The head of a bug catcher wand needs a body that joins the tube to a flexible disc carrying the bristles. Distances run forward from the body's rear mouth. The ABS tube, 17 mm outside, enters 17 mm. A hub with a 6.4 mm stem slides 12 mm on the axis, and its 9 mm flange must be stopped at 29.2 mm when the brush is shut; a spring draws it there with 7.4 N. The disc's flange is 63.6 mm across and must be pressed from behind at 35.4 mm, on a circle of about 60 mm. A retaining ring, 65.2 mm inside, holds the disc from the front and needs an edge to catch on: its three catches reach in to a 62.6 mm circle and face forward at 30.8 mm. The head may be pushed sideways with 10 N. It is used indoors; 100,000 a year.

Everything here is round about one axis, so I mould it along that axis in two halves with no side action. ABS lets it be cemented to the tube, in a 17.2 mm socket that opens slightly at the mouth. A cone with a wall of about 2 mm spreads from the 21 mm collar to the rim.

The floor at the socket's end carries a sleeve 12.2 mm long, bored 6.7 mm. It guides the hub's stem, and its front face at 29.2 mm is the rest stop. With guide and stop in this one piece, the point where the brush closes doesn't depend on the length of the tube.

The rim has an edge 63.8 mm across, with a square rear face at 30.8 mm, so the ring's catches hold 0.6 mm behind it. In front of that stands a skirt 0.9 mm thick, whose narrow end bites into the disc's flange.

The part in CadQuery (millimetres):

```python
"""Casing. Socket, cone, and the skirt that nips the diaphragm's flange. The sleeve in its floor guides the hub and stops it at rest."""

from math import radians, tan
import cadquery as cq

WALL = 2
PLAY = 0.3
COLLAR_D = 21
STROKE = 12
TUBE_D = 17
TUBE_IN_HEAD = 17
NECK_L = 17
LID_R, CONE_Z, CATCH_Z, SEAT_Z, SKIRT_T = 31.9, 27.1, 30.8, 32.5, 0.9
BARB = 0.6
DISC_Z, DISC_T, CONE, THICK_R = 36.5, 4.5, 12, (9, 24)  # the diaphragm's cone, and where it has its full thickness
FLEX_R, WEB_R, WEB_RISE, WEB_T = 29, 27, 2, 1.2  # the web that it turns on
FLANGE_T = 2.2
SQUEEZE = 0.5
EYE_T = 2.2
EYE_SQUEEZE = 0.3
HUB_T = 1.5
STEM_D = 6.4
SLOPE = tan(radians(CONE))
CROWN = WEB_RISE + (WEB_R - THICK_R[0]) * SLOPE + DISC_T / 2
SHOULDER = EYE_T - EYE_SQUEEZE + HUB_T
REST_Z = DISC_Z + CROWN - SHOULDER - STROKE
LEDGE_Z = DISC_Z + WEB_T / 2


def turned(*corners):
    """A round body from the corners of its section: (r, z), or (r, z, radius)."""
    outline = cq.Wire.makePolygon([cq.Vector(c[0], c[1], 0) for c in corners], close=True)
    section = cq.Sketch().face(outline)
    for r, z, radius in (c for c in corners if len(c) == 3):
        section = section.vertices(cq.selectors.NearestToPointSelector((r, z, 0))).fillet(radius).reset()
    return cq.Workplane("XZ").placeSketch(section).revolve(360, (0, 0, 0), (0, 1, 0))


bore, neck, floor, guide = TUBE_D / 2 + 0.1, COLLAR_D / 2, TUBE_IN_HEAD + WALL, (STEM_D + PLAY) / 2
step, skirt, nip = LID_R - BARB - 0.5, FLEX_R + 0.3, LEDGE_Z - FLANGE_T + SQUEEZE

result = turned((bore + 0.15, 0, 0.4), (neck - 0.1, 0, 0.4), (neck + 0.1, NECK_L, 1), (step - 0.1, CONE_Z, 0.5), (step, CATCH_Z, 0.3),
              (LID_R, CATCH_Z), (LID_R, SEAT_Z, 0.4), (skirt + SKIRT_T, SEAT_Z, 0.3), (skirt + SKIRT_T, nip), (skirt, nip),
              (skirt - 0.3, CONE_Z + 1.5, 0.5), (neck - 0.5, floor, 2), (guide + 1.7, floor, 0.5), (guide + 1.5, REST_Z),
              (guide + 0.15, REST_Z), (guide, TUBE_IN_HEAD), (bore, TUBE_IN_HEAD))
```
